- The part clamps the tilting head of a rotary table for cutting: it pinches the head's rim against a fixed gear case. It must hold 200 N m about the tilt axis.
- Datum: tilt axis and the case's flat face. Millimetres.
- Rim: 77 outer radius, 13 thick, lying against the case. Its far side is flat from 66 radius outward.
- Bolt: M12, 86 below the axis, its head outside the case. It reaches 18 past the case face and is tightened to 65 N m.
- Base: a pocket open at the top, 28.6 wide, reaching 27 from the case face, with its floor 110.3 below the axis. The part is stood in it before the head is lowered in.
- A quarter turn of the bolt must free the rim.
- Coolant and chips; used daily.
- 600 a year.

The bolt cannot pass through the rim, so the shoe works as a lever: a heel on the case, the bolt in the middle, a lip behind the rim.

At 65 N m the bolt pulls 65 / (0.2 × 0.012) = 27 kN. The heel bears at about 107.5 mm radius and the lip at 72.5 mm, so the lip gets 27 × 21.5 / 35 = 16.6 kN. Two faces at a friction of 0.1 then hold 2 × 16,600 × 0.1 × 0.0725 = 240 N m.

Only the lowest 5 mm touches the case. The rest is cut back 0.5 mm; otherwise the shoe could seat flat and leave the rim loose.

The lip is 8 mm thick and 28 mm wide. Its root sees 16,600 × 4.8 / (28 × 8² / 6) = 270 N/mm², which would bend mild steel, so I mill the shoe from 42CrMo4. It is tapped M12, and the pocket, 0.3 mm clear each side, stops it turning with the bolt.

The model, in CadQuery:

```python
"""Lock shoe. The origin is on the bolt's axis at the case's face, 86 mm below the tilt axis.
z runs from the heel on the gear case to the back of the lip; y points at the tilt axis."""

import cadquery as cq

JOINT_X = -106
SECTOR_R = 77
SECTOR_IN = -93
LOCK_R, SHOE_W, SHOE_IN, SHOE_OUT, SHOE_LIP, SHOE_HEEL = 86, 28, 68, 110, 8, 5

SHOE_T = SECTOR_IN - JOINT_X + SHOE_LIP

heel = cq.Workplane("XY", origin=(0, LOCK_R - SHOE_OUT + SHOE_HEEL, 0)).box(
    SHOE_W, SHOE_OUT, 0.5, centered=(True, False, False)
)
# room for the head's rim, 0.3 mm clear of its edge
rim = cq.Workplane("XY").center(0, LOCK_R).circle(SECTOR_R + 0.3).extrude(SECTOR_IN - JOINT_X)

shoe = (
    cq.Workplane("XY", origin=(0, LOCK_R - SHOE_OUT, 0))
    .box(SHOE_W, SHOE_OUT - SHOE_IN, SHOE_T, centered=(True, False, False))
    .cut(heel)
    .cut(rim)
    .faces(">Z")
    .workplane(origin=(0, 0, SHOE_T))
    .hole(12)
)

result = shoe
```
